The lifting guard of our punch grinder runs on two miniature rails, one inside each cheek of the hood. Design the piece that sits between a cheek and its rail.

- The cheek is 2 mm steel sheet. Its inner face lies 18 mm from the guard's outer face; rail and carriage together stand 13 mm high.
- From the rail's middle: the rail is 386 mm long and 12 mm wide, with 15 holes 25 mm apart. Its M3 screws reach 4.5 mm past its foot.
- A rubber buffer, 10 mm across with an M4 stud 4 mm long, stands 198 mm from the middle at each end.
- The cheek is free from 213 mm below the middle to 300 mm above.

The lift pulls with up to 150 N, 75 mm in front of the rails. Each rail has two carriages, 70 mm apart. Coolant mist reaches this space. We need 360 a year.

Two things are missing between cheek and rail: 18 - 13 = 5 mm of height, and metal for threads. The 2 mm sheet would give an M3 screw only four turns. A flat strip 5 mm thick supplies both, and the 4.5 mm screw ends and 4 mm studs stay inside it.

It is laser-cut from S235, which welds to the steel cheek, then drilled and tapped. Grey paint protects it from the mist.

The strip is 414 mm long, so it ends 4 mm beyond the buffers. At 20 mm wide it shows 4 mm on each side of the rail, which keeps its edges free for welding. Fifteen M3 threads match the rail's holes, and an M4 thread at each end takes a buffer.

If the guard jams, the lift's pull twists it: 150 × 75 / 70 / 2 = 80 N across the rail at each carriage. The rail's screws pass that into the strip.

The model, in CadQuery:

```python
"""Guide strip, from the rail's middle: y points up the cheek, and the rail's foot lies on z = 0."""

import cadquery as cq


def grid(us, vs):
    """Every pair of the two rows of coordinates."""
    return [(u, v) for u in us for v in vs]


def both(u):
    return (-u, u)


def row(count, pitch, centre=0):
    return [centre + (k - (count - 1) / 2) * pitch for k in range(count)]


SKIN = 2  # the cheek's sheet
HOOD_W = 430
HOOD_IN = HOOD_W / 2 - SKIN
GUARD_W = 390
GUARD_TRAVEL = 280
GUIDE_Z = (1690, 1760)
GUIDE_H = 13
GUIDE_BLOCK_L = 35
GUIDE_OVERRUN = 0.5
GUIDE_L = GUIDE_Z[1] - GUIDE_Z[0] + GUIDE_BLOCK_L + GUARD_TRAVEL + round(2 * GUIDE_OVERRUN)
GUIDE_SCREWS = row(15, 25)
BUMPER_D = 10
BUMPER_Z = both((GUIDE_L + BUMPER_D) / 2)
STRIP_W, STRIP_T, STRIP_L = 20, HOOD_IN - GUARD_W / 2 - GUIDE_H, 414

strip = (
    cq.Workplane("XY", origin=(0, 0, -STRIP_T))
    .box(STRIP_W, STRIP_L, STRIP_T, centered=(True, True, False))
    .faces(">Z").workplane(origin=(0, 0, 0))
    .pushPoints(grid([0], GUIDE_SCREWS))
    .hole(3)
    .faces(">Z").workplane(origin=(0, 0, 0))
    .pushPoints(grid([0], BUMPER_Z))
    .hole(4)
)

result = strip
```
